The chest of a humanoid robot is a box frame, and this part closes its front and carries electronics; 30 a year. Heights count from the waist joint and widths from the middle. The frame has M3 threads at ±103 mm, at heights of 24, 122 and 220, and two more at ±16 at 307. On the outside sit a computer (screws ±43 at 127 and 217, on standoffs), a converter (±25 at 37 and 87) and a 40 mm speaker at 256; on the inside a controller (±29 at 109 and 175). The computer, converter and controller take M3. The chest cover is held by 2.9 mm tapping screws that pass through at ±72, at 50 and 206. Turning the waist at its peak puts about 260 N of shear across the panel, and cables must pass between front and back.

A flat sheet in its own plane is the lightest way to stop a box frame from racking, and 260 N is little for it. So the panel is 3 mm 6061 sheet, cut by laser. The thickness is set by the threads: M3 gets six turns in it, so the units need no nuts behind the panel, where hands can't reach once the box is closed. The threads are drilled and tapped in a jig after cutting.

The outline is 214 mm wide up to the shoulders, then tapers to a neck that meets the two upper screws. Windows take out about half the area. They leave strips between the frame's screws and under each unit's holes, so the shear still has a path, and cables pass through them. Behind the speaker is a 26 mm hole. Inside corners are rounded, mostly by 5 to 8 mm, so that cracks have no sharp corner to start from.

The model, in CadQuery:

```python
"""Front panel. Shear panel that carries the electrics. side: -1 front, 1 back."""

import cadquery as cq

BOTH = (-1, 1)

NECK_Z = 311
CLEAR = {2.9: 3.4, 3: 3.4}
SMALL_PLATE = 6  # thickness of the plate that carries it
SERVO_PLATE = 6
SERVO_OUT = 7  # height of the flange's face
FRAME_X, FRAME_Y, PANEL = 50, 100, 3
FRAME_OUT = FRAME_Y + SMALL_PLATE
BRIDGE_Z = NECK_Z - SERVO_OUT
PANEL_HOLES = [(k * (FRAME_Y + SMALL_PLATE / 2), z) for k in BOTH for z in (24, 122, 220)] + [(k * 16, BRIDGE_Z + SERVO_PLATE / 2) for k in BOTH]
UNITS = {  # height on the panel, pitch of its four screws
    "Computer": (172, (86, 90)),
    "Converter": (62, (50, 50)),
    "Motion controller": (142, (58, 66))}
CHEST_SCREWS = [(k * 72, z) for k in BOTH for z in (50, 206)]

side = -1
outer = side * (FRAME_X + PANEL)
edge = FRAME_OUT + 1


def sheet():
    """The panel's outer face, drawn in (y, z)."""
    return cq.Workplane("YZ", origin=(outer, 0, 0))


def mirrored(points):
    """A whole outline from its right half."""
    return points + [(-y, z) for y, z in reversed(points)]


def oblong(width, height, radius, spots):
    return sheet().pushPoints(spots).rect(width, height).extrude(PANEL).edges("|X").fillet(radius)


def holes(spots, d):
    return sheet().pushPoints(spots).circle(d / 2).extrude(PANEL)


panel = (
    sheet()
    .polyline(mirrored([(edge, 14), (edge, 228), (34, 276), (24, BRIDGE_Z + 7.5)]))
    .close()
    .extrude(PANEL)
    .edges("|X").edges(">>Z[-2]").fillet(20)
    .edges("|X").edges(">Z").fillet(3)
    .edges("|X").edges("<Y or >Y").fillet(5)
)

windows = [
    oblong(44, 140, 8, [(k * 74, 128) for k in BOTH]),
    oblong(14, 54, 6, [(k * 38, 73) for k in BOTH]),
    oblong(16, 36, 6, [(k * 37, 151) for k in BOTH]),
    oblong(46, 78, 8, [(0, 136)]),
    oblong(36, 62, 8, [(0, 54)]),
    oblong(72, 48, 8, [(0, 208)]),
    holes([(0, 256)], 26),
    oblong(58, 18, 8, [(k * 64, 32) for k in BOTH]),
    oblong(30, 20, 6, [(0, 286)]),
]
shoulder = (
    sheet()
    .polyline([(26, 240), (50, 226), (94, 222), (26, 267)])
    .close()
    .extrude(PANEL)
    .edges("|X").edges("not >Y").fillet(5)
    .edges("|X").edges(">Y").fillet(3)
)
windows += [shoulder, shoulder.mirror("XZ")]
for window in windows:
    panel = panel.cut(window)

panel = panel.cut(holes(CHEST_SCREWS, CLEAR[2.9]))
panel = panel.cut(holes(PANEL_HOLES, CLEAR[3]))
for z, pitch in UNITS.values():
    panel = panel.cut(holes([(a * pitch[0] / 2, z + b * pitch[1] / 2) for a in BOTH for b in BOTH], 3))

result = panel
```
